Design the folding blade for those rotors of a spraying drone that turn clockwise, seen from above. Two blades share a rotor, on upright 5 mm pins 28 mm to each side of its axis. Each sits between plates 8 apart, with a 1 mm washer above and below, and swings 100° each way. For transport both lie side by side, pointing the same way. Neighbouring rotors are 778 apart, and at least 30 must stay between their tips. A blade lifts 18 N in hover at 2,390 rpm and 38 N at 3,450 rpm, for little power. It meets pesticide mist and grit. 1,200 a year.

Low hover power asks for a long blade with a twisted, thin section, which only a mould repeats well enough for balance. At 1,200 a year a mould pays. Glass-filled PA6 gives stiffness and toughness.

The tip lies 318 from the pin, so the rotor is 692 across and 86 stays free between neighbours. The chord is 51 at its widest: parked side by side on pins 56 apart, two blades still clear each other by 5. Pitch falls from 16° to about 11° at the tip, and thickness from 6 to about 1.5. Both edges keep a land of at least 0.9 mm so that the melt fills them. The leading edge is nearly straight and the trailing edge sweeps out behind the root.

The eye is 18 across and 6 thick with a 5.1 hole. I estimate a pull of 920 N at 3,450 rpm, still to be tested: on (18 - 5.1) x 6 = 77 mm² that is 12 MPa.

CAD program (CadQuery, mm):

```python
"""Blade CW. Two of the four rotors turn the other way, so that their torques cancel."""

from math import radians, tan
import cadquery as cq

PIVOT_D = 5
ROOT_D = 18
ROOT_T = 6
PIVOT_PLAY = 0.1
BLADE_ROWS = (
    (10, 9, -9, 6, 6, 0, 0),
    (18, 14, -15, 5.4, 3.4, 5, 0),
    (30, 17, -24, 4.6, 1.5, 12, 0.5),
    (50, 18, -30, 4, 0.9, 15.5, 1.5),
    (75, 18, -32.5, 3.7, 0.9, 16, 2.5),
    (105, 18, -33, 3.4, 0.9, 16, 2.5),
    (140, 18, -33, 3.1, 0.9, 15.5, 3),
    (180, 18, -31, 2.8, 0.9, 15, 3.5),
    (220, 18, -28, 2.4, 0.9, 14, 4),
    (260, 18, -24.5, 2.1, 0.9, 13, 4.5),
    (295, 17.5, -20.5, 1.7, 0.9, 12, 5),
    (322, 16.5, -16.5, 1.5, 0.9, 11, 5.5),
)
FOIL = ((0, 0), (0.08, 0.62), (0.3, 1), (0.65, 0.68), (1, 0))  # share of the chord, share of the thickness
FOIL_ABOVE, BLADE_L, TIP_R = 0.85, 318, 8


def chord_height(y, lead, trail, pitch, rise):
    return rise + (y - (lead + trail) / 2) * tan(radians(pitch))


def foil(x, lead, trail, thick, land, pitch, rise):
    """The blade's section at x, with a narrow land at both edges."""
    spots = [(lead + (trail - lead) * along, (thick - land) * share) for along, share in FOIL]
    upper = [(y, chord_height(y, lead, trail, pitch, rise) + land / 2 + FOIL_ABOVE * bulge) for y, bulge in spots]
    lower = [(y, chord_height(y, lead, trail, pitch, rise) - land / 2 - (1 - FOIL_ABOVE) * bulge) for y, bulge in spots]
    outline = (
        cq.Workplane("YZ")
        .workplane(offset=x)
        .spline(upper)
        .lineTo(*lower[-1])
        .spline(lower[::-1])
        .close()
    )
    return outline.val()


def make_blade_ccw():
    """Its leading edge is straight, and its trailing edge sweeps out behind the root."""
    length, lead, trail = BLADE_L, *BLADE_ROWS[-1][1:3]
    middle = (lead + trail) / 2
    rounded = (
        cq.Workplane("XY")
        .box(4 * TIP_R, lead - trail + 4, 2 * ROOT_D)
        .edges("|Z")
        .fillet(TIP_R)
        .translate((length - 2 * TIP_R, middle, 0))
    )
    tip = (
        cq.Workplane("XY")
        .box(2 * TIP_R, 2 * (lead - trail), 2 * ROOT_D)
        .translate((length, middle, 0))
        .cut(rounded)
    )
    root = (
        cq.Workplane("XY")
        .workplane(offset=-ROOT_T / 2)
        .moveTo(0, -ROOT_D / 2)
        .lineTo(BLADE_ROWS[0][0], -ROOT_D / 2)
        .lineTo(BLADE_ROWS[0][0], ROOT_D / 2)
        .lineTo(0, ROOT_D / 2)
        .threePointArc((-ROOT_D / 2, 0), (0, -ROOT_D / 2))
        .close()
        .moveTo(0, 0)
        .circle((PIVOT_D + PIVOT_PLAY) / 2)
        .extrude(ROOT_T)
    )
    blade = cq.Workplane(obj=cq.Solid.makeLoft([foil(*row) for row in BLADE_ROWS]))
    return blade.cut(tip).union(root)


result = make_blade_ccw().mirror("XZ")
```
